A spray head hangs below a drone's arm, and this part is what it hangs on. Zero is the arm's axis, heights run downward.

At the arm, a clamp presses a flat side against your part and pulls it in with two M3 bolts, 14.5 mm above and below zero. At the bottom, the head's roof is at 240 mm. Two ears rise 10 mm from it, 11.1 mm apart, and an M3 bolt crosses them 5.5 mm above the roof, at right angles to the upper bolts. Crop may brush the head with 20 N, 265 mm down. A 4 mm hose and a 2.4 mm lead are tied along the outside. Wet with chemicals in use. 400 a year.

The ears take a member 11.1 mm wide, and a round tube of 11.112 mm fits them. It is sawn from 6061-T6, 264 mm long. That reaches from the head's roof to 24 mm above the arm's axis, so 7.8 mm of tube remains beyond the upper bolt's hole.

Three cross holes of 3.4 mm take the bolts: two at the top, 29 mm apart, and one at 90 degrees to them, 5.5 mm from the lower end. A drill jig keeps that angle, which decides which way the head faces.

The brush with the crop is worst at the lower arm bolt: 20 N × 250 mm = 5 N m. A 1.6 mm wall leaves about 56 mm³ of section modulus beside the hole, hence 90 MPa, a third of yield. The same wall resists being crushed by the bolts. Black anodising finishes it.

The part in build123d (millimetres):

```python
"""Drop tube. Along x from its upper end."""

from build123d import *

M3_CLEAR = 3.4
CLAMP_BOLT = 14.5  # each upper bolt from the arm's axis
DROP_D = 11.112
DROP_WALL = 1.6
DROP_ABOVE = 24
DROP_LENGTH = 264
EAR_BOLT = 5.5


def tube(diameter, wall, length):
    with BuildPart() as stock:
        with BuildSketch(Plane.YZ):
            Circle(diameter / 2)
            Circle(diameter / 2 - wall, mode=Mode.SUBTRACT)
        extrude(amount=length)
    return stock.part


DROP_CLAMP_HOLES = [DROP_ABOVE - CLAMP_BOLT, DROP_ABOVE + CLAMP_BOLT]

with BuildPart() as drop:
    add(tube(DROP_D, DROP_WALL, DROP_LENGTH))
    with Locations(*[(x, 0, 0) for x in DROP_CLAMP_HOLES]):
        Cylinder(M3_CLEAR / 2, 2 * DROP_D, rotation=(90, 0, 0), mode=Mode.SUBTRACT)
    with Locations((DROP_LENGTH - EAR_BOLT, 0, 0)):
        Cylinder(M3_CLEAR / 2, 2 * DROP_D, mode=Mode.SUBTRACT)

result = drop.part
```
